A serving robot's body covers meet at the waist: the skirt below, the torso above. This part holds the front halves of both and ties them to the steel column. The datum is the column's axis at the seam's height; -y is the front.

- The covers are 3 mm ABS. Near the seam their inside is upright, a fuller-than-elliptic oval (exponent 2.4), 202 mm wide and 166 mm deep.
- The back halves must come off for service.
- The column is 40 mm square and already carries a wide crosspiece on top when this part goes on.
- A steel collar on the column supports it at z = -10, with M4 threads at (±36, -56) and (±36, 28).
- A post on the column limits it to z = +13.
- The cables' plug block, 56 × 24 × 30 mm, stands on this part at (0, -56) and is held by the two front screws.
- It must take a 100 N knock from a chair.
- 300 a year.

Both front covers need a bonding face, and the seam lies at mid height. A 20 mm plate gives each cover 10 mm and still ends 3 mm under the post. I use ABS, so that the adhesive joins like to like. The profile is constant, so it is cut from sheet and then drilled.

The rim follows the covers' inside with a gap of 0.08 mm for adhesive, which makes the plate about 201.8 × 165.8 mm. The front half of the rim offers each cover over 2,800 mm² of bond, so a 100 N knock means less than 0.04 MPa.

The crosspiece blocks the way from above. A slot 44 mm wide therefore runs from the column to the back edge, and the plate slides on from the front. It clears the column by 2 mm at the sides and in front, so it slides on freely. Four 4.5 mm holes take the M4 screws. They let the plate shift by only 0.25 mm each way, so the collar on the column sets the covers' position at the waist.

CAD program (FreeCAD, mm):

```python
"""Waist plate. The front halves of skirt and torso are bonded to its edge; it slides onto the column from the front.
Here z = 0 is its underside, 10 mm below the seam."""

import math
import FreeCAD as App
import Part
from FreeCAD import Vector

WALL = 3
DRAFT = 2  # each half leans in from its seam
PAST = 1  # trimmed off each half at its seam
GLUE_GAP = 0.08  # each trimmed edge stands back so far, for the adhesive
HEM_Z = 24
WAIST_Z = 944
SKIRT = [(0, 274, 258, 3.1), (HEM_Z, 285, 269, 3.1), (42, 291, 274, 3.1), (70, 292, 275, 3.1), (160, 277, 266, 3), (300, 247, 243, 2.9), (450, 215, 215, 2.85),
         (600, 182, 182, 2.7), (740, 149, 145, 2.6), (820, 126, 117, 2.5), (885, 109, 93, 2.4), (920, 104, 86, 2.4), (930, 104, 86, 2.4), (WAIST_Z, 104, 86, 2.4), (960, 104, 86, 2.4)]
JUNCTION = ((0, -56), (56, 24, 30), (72, 0))
COLUMN = 40
WAIST_T = 20
COLLAR_SCREW_Y = 28
CLEAR = {2.5: 2.7, 3: 3.4, 4: 4.5, 5: 5.5, 6: 6.6, 8: 9}
BOTH = (1, -1)


def arch(half, high, n, count, start=0, end=math.pi):
    """Evenly spaced points (across, up) on half a superellipse whose sides lean in by the draft."""
    lean = min(math.tan(math.radians(DRAFT)) * high, half / 4)
    turns = [start + (end - start) * k / 400 for k in range(401)]
    rise = [abs(round(math.sin(t), 12)) ** (2 / n) for t in turns]
    fine = [Vector((half - lean * r) * math.copysign(abs(math.cos(t)) ** (2 / n), math.cos(t)), high * r, 0) for t, r in zip(turns, rise)]
    run = [0]
    for a, b in zip(fine, fine[1:]):
        run.append(run[-1] + (b - a).Length)
    points = [fine[0]]
    for k in range(1, count):
        s = run[-1] * k / count
        i = max(j for j, r in enumerate(run) if r <= s)
        points.append(fine[i] + (fine[i + 1] - fine[i]) * ((s - run[i]) / (run[i + 1] - run[i])))
    return [*points, fine[-1]]


def unit_screws(unit, side=1):
    (x, y), _, (dx, dy) = unit
    return [(side * x + s * dx / 2, y + s * dy / 2) for s in BOTH]


COLLAR_SCREWS = [*unit_screws(JUNCTION), *((x, COLLAR_SCREW_Y) for x, _ in unit_screws(JUNCTION))]

_, a, b, n = SKIRT[-1]
rim = arch(a, b + PAST, n, 20)
half = [p - (after - before).normalize().cross(Vector(0, 0, 1)) * (WALL + GLUE_GAP) - Vector(0, PAST, 0) for before, p, after in zip(rim, rim[1:], rim[2:])]
end = a - WALL - GLUE_GAP
edges = []
for s in BOTH:
    curve = Part.BSplineCurve()
    curve.interpolate([Vector(s * end, 0, 0), *(p * s for p in half), Vector(-s * end, 0, 0)])
    edges.append(curve.toShape())
plate = Part.Face(Part.Wire(edges)).extrude(Vector(0, 0, WAIST_T))

slot = Part.makeBox(COLUMN + 4, 2 * b, WAIST_T, Vector(-COLUMN / 2 - 2, -COLUMN / 2 - 2, 0))
slot = slot.makeFillet(4, [e for e in slot.Edges if e.BoundBox.ZLength > WAIST_T / 2])
screws = [Part.makeCylinder(CLEAR[4] / 2, WAIST_T, Vector(x, y, 0)) for x, y in COLLAR_SCREWS]

result = plate.cut([slot, *screws])
Part.show(result)
```
